- Upper half of a suction fan's spiral casing in a window-cleaning robot. It also carries the fan's motor.
- Datum: the fan's axis; z 0 where it meets the lower half; mm.
- Lower half: spiral from radius 32 at −50°, in arcs of radius 33 (100°), 35 (95°) and 37.5 (97°), outlet at y −46; fixings (±37, ±27.5).
- Impeller: ⌀60, top at z 3.9, 21,000 rpm.
- Motor: seat z 11, three fixings on ⌀42 at 30°, 150° and 270°; bearing tube ⌀10 down to z 5.2; spinning bell ⌀32 from z 13. Torque 18 mN m.
- The motor's three 1.2 mm wires leave toward +y at z 9.7.
- Other thin leads, two wires of 1 mm and two of 0.7 mm, pass along y at x 27.5 and must stay off the bell.
- Circuit board overhead at z 16, over x ±22.5, with a ⌀35 hole for the bell.
- Damp air; 50,000 a year.

This piece sets the impeller's running gap, because it holds the motor and forms the casing's roof. With both in one moulding there is no joint between them. The torque is small, so ABS with 1.8 mm walls is enough.

The spiral continues the lower half's. Its roof's inner face is at z 5, 1.1 mm above the impeller. Inside, the core pulls out through the open split and the outlet, with no slide.

Three bosses lift the motor to z 11. A collar in the middle takes its bearing tube in a hole that is 10.2 mm below its lead-in and narrows with draft, which centres the motor. Four thin ears carry the screws that hold both halves down.

Round the motor stands a guard ring, 53 mm across, that ends 0.6 mm under the circuit board. It is there to keep loose leads off the bell. A slot in it takes the motor's own wires, and two clips outside take the leads that pass at x 27.5.

Both must pinch their wires: a wire that rises can touch the bell, and beyond x ±22.5 no board closes the ring's top. A ring slot 2.5 mm wide would leave the motor's wires loose, since they take 2.4 mm at most. So it is 1.1 mm wide at its mouth and 0.95 mm at its floor, and squeezes the three wires, pressed in one above another, by about 0.2 mm each. They stand from z 8.3 to about 11.9, below the bell. Clip slots of 1.0 to 1.1 mm wouldn't hold wires of 1 and 0.7 mm, so these are 0.9 mm wide at the mouth and 0.8 mm at the floor. The two 0.7 mm wires are laid in first and lie loose; the two 1 mm wires, squeezed by about 0.15 mm, are pressed in over them and shut them in.

The part in build123d (millimetres):

```python
"""Fan cover. Here the two halves meet at z = 45, which is the brief's z 0."""

import math
from build123d import *

THIN_WALL = 1.6
DRAFT = 0.6
BIG_CLEAR = 3.3
SMALL_PILOT = 1.7
SMALL_BOSS = 4.8
CUT = Mode.SUBTRACT
SIDE = 216.0


def polar(r, angle, about=(0, 0)):
    return (about[0] + r * math.cos(math.radians(angle)), about[1] + r * math.sin(math.radians(angle)))


LEAD_X = -27.5
LEAD_D = 1.0
FAN_SPLIT = 45.0
FAN_TOP = 51.8
FAN_WALL = 1.8
TONGUE_R, TONGUE_ANGLE, VOLUTE_ARCS, MOUTH_Y = 32.0, -50.0, [(33.0, 100.0), (35.0, 95.0), (37.5, 97.0)], -46.0
FAN_SCREWS = [(x * 37.0, y * 27.5) for x in (-1, 1) for y in (-1, 1)]
FAN_MOTOR_Z = 56.0
FAN_MOTOR_SCREWS = [polar(21.0, a) for a in (30, 150, 270)]
GUARD_D, GUARD_Z, FAN_LEAD_Z = 53.0, 60.4, 54.7
FAN_CLIP_X, FAN_CLIP_Y, FAN_CLIP_Z = -LEAD_X, (-7.0, 14.0), 57.0


def taper(outline, z0, z1, mode=Mode.ADD, draft=DRAFT):
    """Extrudes an outline from z0, where it is widest, to z1, with draft."""
    solids = [Solid.extrude(Pos(0, 0, z0) * face, (0, 0, z1 - z0)) for face in outline.faces()]
    if draft:
        root = Plane((0, 0, z0), z_dir=(0, 0, z1 - z0))
        solids = [solid.draft(solid.faces().filter_by(Plane.XY, reverse=True), root, draft) for solid in solids]
    add(solids, mode=mode)


def oblong(xs, ys, r=0.0):
    """A rectangle between two x and two y, with round corners."""
    with BuildSketch() as outline:
        with Locations((sum(xs) / 2, sum(ys) / 2)):
            Rectangle(abs(xs[1] - xs[0]), abs(ys[1] - ys[0]))
        if r:
            fillet(outline.vertices(), r)
    return outline.sketch


def rounded(corners):
    """An outline through corners (x, y, radius)."""
    with BuildSketch() as outline:
        Polygon(*[(x, y) for x, y, _ in corners], align=None)
        for x, y, r in corners:
            if r:
                fillet(outline.vertices().sort_by_distance((x, y, 0))[0], r)
    return outline.sketch


def span(size, middle=0.0):
    return (middle - size / 2, middle + size / 2)


def block(xs, ys, z0, z1, r=0.0, mode=Mode.ADD, draft=DRAFT):
    """A rib, wall or pocket that narrows from z0 to z1."""
    taper(oblong(xs, ys, r), z0, z1, mode, draft)


def post(d, z0, z1, mode=Mode.ADD, draft=DRAFT):
    """A round boss or cored hole, d across at z0, that narrows toward z1."""
    radii = (d / 2, d / 2 - abs(z1 - z0) * math.tan(math.radians(draft)))
    with Locations((0, 0, (z0 + z1) / 2)):
        if draft:
            Cone(*(radii if z1 > z0 else radii[::-1]), abs(z1 - z0), mode=mode)
        else:
            Cylinder(d / 2, abs(z1 - z0), mode=mode)


def core_pin(d, z0, z1, lead_in=0.3, mode=Mode.ADD, draft=0.0):
    """The pin that forms a hole, flared at its mouth, z0."""
    tip = d / 2 - abs(z1 - z0) * math.tan(math.radians(draft))
    turned((0, z0), (d / 2 + lead_in, z0), (d / 2, z0 + math.copysign(lead_in, z1 - z0)), (tip, z1), (0, z1), mode=mode)


def pilot(d, z0, z1, mode=CUT):
    """The hole for a thread-forming screw, d across on the mean where the screw grips."""
    core_pin(d + 0.08, z0, z1, 0.3, mode, DRAFT)


def bore(d, z0, z1, lead_in=0.0):
    """A straight hole whose mouth is at z0."""
    if lead_in:
        core_pin(d, z0, z1, lead_in, CUT)
    else:
        post(d, z0, z1, CUT, draft=0)


def wire_clip(xs, slot_x, slot, z0, zs):
    """A rib along x, with a slot between the heights zs that pinches the wires."""
    with BuildPart() as clip:
        block(xs, span(THIN_WALL), z0, zs[1])
        block(span(slot, slot_x), span(2 * THIN_WALL), zs[1], zs[0], mode=CUT)
    return clip.part


def turned(*points, mode=Mode.ADD):
    """Revolves the section (radius, z) or (radius, z, corner radius) about z."""
    with BuildPart() as tool:
        revolve(Plane.XZ * rounded([(*p, 0)[:3] for p in points]), Axis.Z)
    add(tool.part, mode=mode)


def volute_outline(grow=0.0, mouth=MOUTH_Y):
    """The spiral room round the impeller, which turns anticlockwise from above, and its outlet."""
    tongue = polar(TONGUE_R, TONGUE_ANGLE)
    with BuildSketch() as outline:
        with BuildLine():
            at, heading = Vector(tongue), Vector(polar(1, TONGUE_ANGLE + 88))
            for r, turn in VOLUTE_ARCS:
                arc = JernArc(at, heading, r, turn)
                at, heading = arc @ 1, arc % 1
            lip = at + heading * ((MOUTH_Y + 1 - at.Y) / heading.Y)
            Polyline(at, lip, (lip.X, -SIDE), (tongue[0], -SIDE), tongue)
        make_face()
        if grow:
            offset(amount=grow, kind=Kind.INTERSECTION)
        add(oblong(span(SIDE), (mouth, SIDE)), mode=Mode.INTERSECT)
    return outline.sketch


def volute_room(floor):
    """The air's room from the split to a floor or roof, run out past the mouth."""
    with BuildPart() as room:
        taper(volute_outline(mouth=MOUTH_Y - 40), FAN_SPLIT, floor)
    return room.part


def volute_half(outside):
    way = math.copysign(1, outside - FAN_SPLIT)
    with BuildPart() as half:
        taper(volute_outline(FAN_WALL), FAN_SPLIT, outside)
        with BuildSketch(mode=Mode.PRIVATE) as ears:
            for x, y in FAN_SCREWS:
                SlotCenterPoint((x * 0.8, y * 0.8), (x, y), 7)
        taper(ears.sketch, FAN_SPLIT, FAN_SPLIT + way * FAN_WALL, draft=0)
        add(volute_room(outside - way * FAN_WALL), mode=CUT)
        with Locations(*FAN_SCREWS):
            bore(BIG_CLEAR - 0.2, FAN_SPLIT, FAN_SPLIT + way * FAN_WALL)
    return half.part


with BuildPart() as cover:
    add(volute_half(FAN_TOP))
    post(GUARD_D, FAN_TOP, GUARD_Z)  # keeps the leads off the rotor
    post(GUARD_D - 2.8, GUARD_Z, FAN_TOP, CUT)
    block(span(1.1), span(6, GUARD_D / 2), GUARD_Z, FAN_LEAD_Z - 1.4, mode=CUT)  # pinches the motor's own 1.2 wires, one above another
    for y in FAN_CLIP_Y:  # the 1.0 wires are pinched over the 0.7 ones
        with Locations((0, y)):
            add(wire_clip((math.sqrt((GUARD_D / 2 - 0.7) ** 2 - y**2), FAN_CLIP_X + 2.2), FAN_CLIP_X, LEAD_D - 0.1, FAN_TOP, (FAN_TOP, FAN_CLIP_Z)))
    post(13.4, FAN_TOP, FAN_MOTOR_Z - 0.5)
    core_pin(10.2, FAN_MOTOR_Z - 0.5, FAN_TOP - FAN_WALL, 0.4, CUT, DRAFT)  # centres the motor's bearing tube
    with Locations(*FAN_MOTOR_SCREWS):
        post(SMALL_BOSS, FAN_TOP, FAN_MOTOR_Z)
        pilot(SMALL_PILOT, FAN_MOTOR_Z, FAN_TOP - FAN_WALL)

result = cover.part
```
